The rod joins an air cylinder's piston to a toolbar. Lengths run from its front end, which rests on the floor of the toolbar's recess.
- Toolbar recess: 16.2 mm round, 13.6 across two flats, 4.8 deep. A 5/16-18 screw enters the rod by 15.9 mm at 14 N m; the rod must not turn, and no spanner may touch it.
- Piston seat at 52.2: a 15.88 mm pilot 1.8 deep, an O-ring 10 x 1.5 in a recess 1.2 deep, then a 3/8-24 thread 16 mm long.
- It slides in a bushing of 15.88 mm bore with 0.05 mm of play.
- The rod seal is pushed on over the front end. In use its wiper comes within 10.5 mm of that end, less 0.7 mm of overrun.
- Loads: 828 N push, 1.9 kN pull at the end stop.
- Coolant mist. 1,500 a year.

Coolant mist and a rubbing seal call for stainless with a hard skin. I turn the rod from 5/8 inch 303 bar, grind it to 15.79 mm and chrome it to 15.83, which gives the 0.05 mm of play.

Two flats, 13 mm across and 5.2 long, key it in the toolbar. They leave 2.5 mm of wall beside the 5/16-18 thread, which is 19 mm deep for the screw's 15.9. The flats run out in 30° ramps and the front end has a 20° taper, so the seal rides up both as it is fitted. The ramps end about 7.7 mm from the front, so the wiper never reaches them, even on overrun.

At the rear a 1 mm collar of 10 mm carries the O-ring. Behind it a relief of 8 mm lets the thread run out; the 1.9 kN pull makes 38 MPa there. The 3/8-24 stud is 17 mm long with its collar and relief.

The part in build123d (millimetres):

```python
"""Piston rod."""

import math
from collections import namedtuple
from build123d import *

Thread = namedtuple("Thread", "d pitch drill")
UNC_5_16 = Thread(7.94, 1.411, 6.6)  # 5/16-18 UNC; its tap drill clears a 1/4 inch screw
UNF_3_8 = Thread(9.53, 1.058, 8.5)  # 3/8-24 UNF
DRILL_POINT = 140
RUN_OUT = 3  # drilled beyond a blind thread
SINK = 0.3  # countersink beyond a thread's major diameter, a side
EDGE = 0.3  # broken edges
STROKE = 25.4
ROD_D = 15.88
CHROME = 0.02
RUN_PLAY = 0.05  # of the plated shafts and rod in their bushings
UNDER = RUN_PLAY + 2 * CHROME  # shafts and rod are ground this much under size
ROD_FLATS = 13
CAP_SHOULDER = 10.2
PAD_T = 4
ROD_SEAT_DEPTH = 1.8
ROD_ORING_ID = 10
PILOT_DEPTH = 4.8  # recesses for shafts and rod
FLATS_L = PILOT_DEPTH + 0.4  # shafts and rod seat on their ends
BUMPER_T = 6  # the toolbar closes to this gap, an unguarded pinch point
BAR_Y = -BUMPER_T - STROKE
PISTON_Y = CAP_SHOULDER + PAD_T
ROD_Y = BAR_Y - PILOT_DEPTH
ROD_L = PISTON_Y + ROD_SEAT_DEPTH - ROD_Y
STUB_L, STUB_CHAMFER, RELIEF_D, RELIEF_W = 17, 0.8, 8, 2
COLLAR_L = 1  # carries the rod's O-ring
RELIEF_AT = ROD_L + COLLAR_L
ROD_LEAD_L, ROD_LEAD_ANGLE = 2, 20  # lead-in for the rod seal
FLATS_RAMP = 30  # the rod seal rides up these as it is fitted; retracted, they end 2.8 short of its wiper
END_TAP_DEPTH = 19  # 5/16-18 in shafts and rod


def point_length(d):
    """Length of a drill's point."""
    return d / 2 / math.tan(math.radians(DRILL_POINT / 2))


def turned(outline):
    """A solid of revolution about z from (diameter, z) corners."""
    with BuildPart(mode=Mode.PRIVATE) as solid:
        with BuildSketch(Plane.XZ):
            Polygon(*[(d / 2, z) for d, z in outline], align=None)
        revolve(axis=Axis.Z)
    return solid.part


def tapped_hole(thread, depth, drilled=None, flat=False):
    """A countersunk tapped hole, from z = 0 downward."""
    drilled = drilled or depth + RUN_OUT
    tip = drilled + (0 if flat else point_length(thread.drill))
    return turned([(0, 0), (thread.d + 2 * SINK, 0), (thread.d, -SINK), (thread.d, -depth), (thread.drill, -depth), (thread.drill, -drilled), (0, -tip)])


def sink(tool, points, normal):
    """Cuts a hole's shape at each point of the face with that outward normal."""
    with Locations(*[Plane(point, z_dir=normal) for point in points]):
        add(tool, mode=Mode.SUBTRACT)


d, end = ROD_D - UNDER, ROD_L + STUB_L
tip_d = d - 2 * ROD_LEAD_L * math.tan(math.radians(ROD_LEAD_ANGLE))
ramp_l = (ROD_D - ROD_FLATS) / 2 / math.tan(math.radians(FLATS_RAMP))
with BuildPart() as rod:
    add(turned([(0, 0), (tip_d, 0), (d, ROD_LEAD_L), (d, ROD_L - EDGE), (d - 2 * EDGE, ROD_L), (ROD_ORING_ID, ROD_L),
                (ROD_ORING_ID, RELIEF_AT), (RELIEF_D, RELIEF_AT), (RELIEF_D, RELIEF_AT + RELIEF_W), (UNF_3_8.d, RELIEF_AT + RELIEF_W),
                (UNF_3_8.d, end - STUB_CHAMFER), (UNF_3_8.d - 2 * STUB_CHAMFER, end), (0, end)]))
    with BuildSketch(Plane.XZ):
        Polygon((ROD_FLATS / 2, 0), (ROD_D / 2, 0), (ROD_D / 2, FLATS_L + ramp_l), (ROD_FLATS / 2, FLATS_L), align=None)
        mirror(about=Plane.YZ)
    extrude(amount=ROD_D / 2, both=True, mode=Mode.SUBTRACT)
    sink(tapped_hole(UNC_5_16, END_TAP_DEPTH), [(0, 0, 0)], (0, 0, -1))

result = rod.part
```
